A 10 L tank hangs under a drone's frame plate, held by one of these parts on each side. They meet under its keel. Datum: the plate's underside and the aircraft's centreline.

- Plate: two M5 screws, 110 mm out and 160 mm apart fore and aft.
- Tank section: top 107 mm down; 45 degree bevel to 140 mm out at 129 mm down; upright to 218 mm down; then sloping in to 30 mm out at 243 mm down. Its girth varies by 1 %. Rubber 1.6 mm thick lies between.
- A raised panel on the tank's side, 133.4 mm long, centred between the screws, must keep the tank from sliding.
- Cross braces bolt on with M4 at 23 and 97 mm down, at both screws' stations, 122 mm out.
- Load: 240 N in any level direction, 175 mm down and 28 mm ahead of the middle.
- 120 a year.

The tank needs two bands a side, and they must not swing fore and aft. I cut both straps and a cross between them from one 3 mm sheet of 5052-H32, which takes the bends, and fold the straps round the tank's section. No joints are needed.

Each strap is 25 mm wide, which leaves 135 mm between them: the tank's panel fits with 0.8 mm at each end. The lower ends turn down 6 mm from the centreline, so two parts face each other over a 12 mm gap. Two M4 screws a strap close it as far as the tank's girth asks.

The load lies forward, so the front straps take 81 N each sideways. Above the brace's upper screw 20 mm is free: 81 × 20 / 37.5 = 43 MPa. Rocking adds about 42 MPa at the top bend and the weight about 15, so some 100 MPa in all, half the yield.

The model, in build123d:

```python
"""Tank hanger. The plate's underside is at z = 495, and z points up; x leads outward from the aircraft's centreline, and y = 0 is midway between the M5 screws."""

import math
from build123d import *

CLEAR = {3: 3.4, 4: 4.5, 5: 5.5}  # clearance holes
BEND_R = 3
SIDES = (1, -1)
DECK_Z, TOP_T, GAP, LOW_T = 544, 2, 44, 3
FLOOR_Z = DECK_Z - TOP_T - GAP  # upper face of the lower plate
BELLY_Z = FLOOR_Z - LOW_T
TANK_TOP = 388
TANK_KEEL = 252
TANK_HALF = 140
TANK_CHAMFER = 22
TANK_BILGE = 277
KEEL_HALF = 30
HANGER_Y, HANGER_W, HANGER_T, HANGER_X, HANGER_SCREW_X = (-40, 120), 25, 3, 122, 110
HANGER_SPAN = HANGER_Y[1] - HANGER_Y[0]
TRUSS_W, TRUSS_Z, TRUSS_RISE = 14, 440, 72  # a cross joins the two straps of a side, against fore and aft loads
BRACE_SCREW_Z = (398, 472)
STRAP_GAP = 12
LINER_FITTED = 1.6
HANGER_BOLT_Z, HANGER_BOLT_Y, HANGER_END = TANK_KEEL - 22, 6, TANK_KEEL - 30


def rounded(points):
    """A polygon whose corners (x, y, radius) are rounded; (x, y) stays sharp."""
    spots, runs = [Vector(p[0], p[1]) for p in points], []
    for k, point in enumerate(points):
        here, r = spots[k], point[2] if len(point) > 2 else 0
        a, b = (spots[k - 1] - here).normalized(), (spots[(k + 1) % len(spots)] - here).normalized()
        half = math.acos(max(-1, min(1, a.dot(b)))) / 2
        runs.append([here + a * (r / math.tan(half)), here + (a + b).normalized() * (r / math.sin(half) - r), here + b * (r / math.tan(half))] if r else [here])
    edges = []
    for run, after in zip(runs, runs[1:] + runs[:1]):
        if len(run) == 3:
            edges.append(Edge.make_three_point_arc(*run))
        if (after[0] - run[-1]).length > 1e-6:
            edges.append(Edge.make_line(run[-1], after[0]))
    face = Face(Wire(edges))
    return face if face.normal_at().Z > 0 else -face


def beside(path, by):
    """The open polyline that lies so far to the left of another."""
    ways = [(Vector(*b) - Vector(*a)).normalized() for a, b in zip(path, path[1:])]
    lefts = [Vector(-w.Y, w.X) for w in ways]
    return [tuple(Vector(*p) + (a + b) * (by / (1 + a.dot(b))))[:2] for p, a, b in zip(path, lefts[:1] + lefts, lefts + lefts[-1:])]


def bent(path, t):
    """The edge of a strip of sheet, bent along this centre line."""
    left = [0, *((Vector(*b) - Vector(*a)).cross(Vector(*c) - Vector(*b)).Z for a, b, c in zip(path, path[1:], path[2:])), 0]
    one, other = ([(*p, turn and BEND_R + t * (turn * s < 0)) for p, turn in zip(beside(path, s * t / 2), left)] for s in SIDES)
    return rounded(one + other[::-1])


BILGE_SLOPE = (TANK_BILGE - TANK_KEEL) / (TANK_HALF - KEEL_HALF)
GIRTH = [(HANGER_X + 4, TANK_TOP - TANK_CHAMFER + TANK_HALF - HANGER_X - 4), (TANK_HALF, TANK_TOP - TANK_CHAMFER), (TANK_HALF, TANK_BILGE), (KEEL_HALF, TANK_KEEL)]
STRAP = beside(GIRTH, LINER_FITTED)  # the strap's inner face
HANGER_PATH = beside([(HANGER_SCREW_X - 9, BELLY_Z - HANGER_T), (HANGER_X, BELLY_Z - HANGER_T), (HANGER_X, sum(STRAP[0]) - HANGER_X), *STRAP[1:3],
                      (STRAP_GAP / 2, STRAP[3][1] - (STRAP[3][0] - STRAP_GAP / 2) * BILGE_SLOPE), (STRAP_GAP / 2, HANGER_END)], HANGER_T / 2)
TRUSS_HALF = (HANGER_SPAN - HANGER_W) / 2
TRUSS_ANGLE = math.degrees(math.atan2(TRUSS_RISE / 2, TRUSS_HALF))


def truss_cross():
    """The cross between a hanger's straps, in (y, z)."""
    with BuildSketch() as cross:
        with Locations((0, TRUSS_Z)):
            for s in SIDES:
                Rectangle(2 * HANGER_SPAN, TRUSS_W, rotation=s * TRUSS_ANGLE)
            Rectangle(2 * TRUSS_HALF, 2 * TRUSS_RISE, mode=Mode.INTERSECT)
        fillet(cross.vertices().filter_by(lambda v: abs(v.X) < TRUSS_HALF / 2), 4)
    return cross.sketch


straps, cross = [s * HANGER_SPAN / 2 for s in SIDES], truss_cross()
with BuildPart() as hanger:
    for y in straps:
        extrude(Plane.XZ.offset(y) * bent(HANGER_PATH, HANGER_T), amount=HANGER_W / 2, both=True)
    extrude(Plane.YZ.offset(HANGER_X) * cross, amount=HANGER_T, dir=(1, 0, 0))
    with Locations(*[(HANGER_SCREW_X, y, BELLY_Z) for y in straps]):
        Hole(CLEAR[5] / 2, HANGER_T)
    with Locations(*[Plane.YZ * Pos(y + s * HANGER_BOLT_Y, HANGER_BOLT_Z) for y in straps for s in SIDES], *[Plane.YZ * Pos(y, z) for y in straps for z in BRACE_SCREW_Z]):
        Hole(CLEAR[4] / 2)

result = hanger.part
```
